Eight of these join a vehicle's sheet-steel shell to its chassis. The shell, about 15 kg with its fittings, is lowered from above and fixed from below, so no screw shows. Datum: the skin's flat inner face and the top of the chassis' base plate.

- The skin is 2 mm steel; the part stays on it for good.
- It rests on the base plate, which is 25 mm thick and whose edge lies 4 mm from the skin.
- An M6 screw, 35 mm long, comes up through the base plate, 16 mm from the skin.
- Any one of the eight must hold 450 N up or down, three times the shell's weight, in case the shell is knocked or lifted by one corner.
- Room: 34 mm inwards from the skin.
- The shell comes off for repairs, so the joint is undone many times.
- 960 a year.

A small block with a thread is enough: S235 plate, 8 mm thick, 26 × 30 mm, laser-cut and welded to the skin along its 30 mm edge.

The thickness comes from the thread. M6 in 8 mm of steel has more than its own diameter of engagement, so it stands repeated use without an insert or a loose nut. The 35 mm screw passes the 25 mm base and fills the whole thread.

The hole lies 16 mm from the skin, which keeps the screw 12 mm inside the base plate's edge. The weld then sees 450 × 16 = 7.2 N m. On a section of 30 × 8 mm that is 22 MPa. The 2 mm skin beside it is weaker, and has to be tested.

Welding pulls thin sheet about, so I tap the thread afterwards, in a jig, where the base plate's holes will be. With 960 a year, a plain rectangle also nests closely on the laser.

The model, in build123d:

```python
"""Shell lug."""

from build123d import *

SHELL_LUG_L = 26
SHELL_LUG_W = 30
SHELL_LUG_T = 8
SHELL_LUG_HOLE = 16
DOWN = (Align.CENTER, Align.CENTER, Align.MAX)
CUT = Mode.SUBTRACT


def span(u0, u1, v0, v1, r=0, mode=Mode.ADD):
    with Locations(((u0 + u1) / 2, (v0 + v1) / 2)):
        RectangleRounded(abs(u1 - u0), abs(v1 - v0), r, mode=mode) if r else Rectangle(abs(u1 - u0), abs(v1 - v0), mode=mode)


def drill(d, depth):
    Cylinder(d / 2, depth, align=DOWN, mode=CUT)


with BuildPart() as lug:
    with BuildSketch():
        span(-SHELL_LUG_L, 0, -SHELL_LUG_W / 2, SHELL_LUG_W / 2)
    extrude(amount=SHELL_LUG_T)
    with Locations((-SHELL_LUG_HOLE, 0, SHELL_LUG_T)):
        drill(6, SHELL_LUG_T)

result = lug.part
```
